A glowing frame runs round the front panel of a security patrol robot. 100 a year. All outlines are stadiums with straight sides of 270 mm, on one centre; widths are given.

- Behind it is a flat plinth, 220 wide.
- The front panel inside it is 12 thick and 183.4 wide. At the back, over the last 3 mm, it narrows to 167.4. It is screwed to the plinth and has to hold the frame too, as no screws may show.
- The light comes from an LED strip, 8 wide and 2 thick, on a flat metal carrier, 13.6 wide and 2 thick. Both follow a line 202 wide, lie on the plinth and shine forward.
- The light must look even, without visible dots.
- The visible band should be about 18 wide, stand slightly proud of the panel and be pleasant to touch.

The frame has to spread light and also be clamped, so I mill it in one piece from 15 mm opal acrylic sheet, from both faces. It is 14 mm thick, and cast sheet sold as 15 mm may be up to 1.9 mm thinner, so I order it at least 14.5 mm thick.

It is 220 wide outside and 184 inside, which gives the 18 mm band and 0.3 mm of play round the panel. At the back a ledge, 3 mm thick, reaches in to 168. The panel's step lies over it and traps it, so the panel's own screws hold the frame and none show.

From behind, a groove 10 wide and 5 deep takes the strip, and a rebate 14 wide and 2 deep takes the carrier flush with the back. The lamps then shine through 1 mm of air and 9 mm of opal material. This hides the dots only if the lamps are no further apart than they lie behind the front, about 10 mm. So the strip needs at least 100 lamps a metre; the common one with 60 has them 17 mm apart and can show dots.

The front stands 2 mm proud of the panel. Its outer edge is rounded 4 mm and its inner edge 2 mm, so the inner rounding runs out level with the panel.

The part in CadQuery (millimetres):

```python
"""Light ring."""

import cadquery as cq

STRAIGHT, RING_OUT, RING_IN, RING_PROUD, RING_ROUND = 270, 220, 184, 2, 4
PANEL_T = 12
LEDGE_IN = 168
LEDGE_T = 3
GROOVE_MIDDLE, GROOVE_W, GROOVE_DEEP = (RING_OUT + RING_IN) / 2, 10, 5  # for the light strip
REBATE_W = 14
THIN = 2


def ring_track(wide, deep):
    """A band along the middle of the light ring."""
    outer, inner = GROOVE_MIDDLE + wide, GROOVE_MIDDLE - wide
    return (
        cq.Workplane("XY", origin=(0, 0, -PANEL_T))
        .slot2D(STRAIGHT + outer, outer, 90)
        .slot2D(STRAIGHT + inner, inner, 90)
        .extrude(deep)
    )


ring = (
    cq.Workplane("XY", origin=(0, 0, -PANEL_T))
    .slot2D(STRAIGHT + RING_OUT, RING_OUT, 90)
    .slot2D(STRAIGHT + LEDGE_IN, LEDGE_IN, 90)
    .extrude(PANEL_T + RING_PROUD)
)
opening = (
    cq.Workplane("XY", origin=(0, 0, LEDGE_T - PANEL_T))
    .slot2D(STRAIGHT + RING_IN, RING_IN, 90)
    .extrude(PANEL_T + RING_PROUD - LEDGE_T)
)
ring = ring.cut(opening)

top = ring.faces(">Z").val()
ring = ring.newObject(top.outerWire().Edges()).fillet(RING_ROUND)
top = ring.faces(">Z").val()
ring = ring.newObject(top.innerWires()[0].Edges()).fillet(RING_PROUD)

for wide, deep in ((GROOVE_W, GROOVE_DEEP), (REBATE_W, THIN)):
    ring = ring.cut(ring_track(wide, deep))

result = ring
```
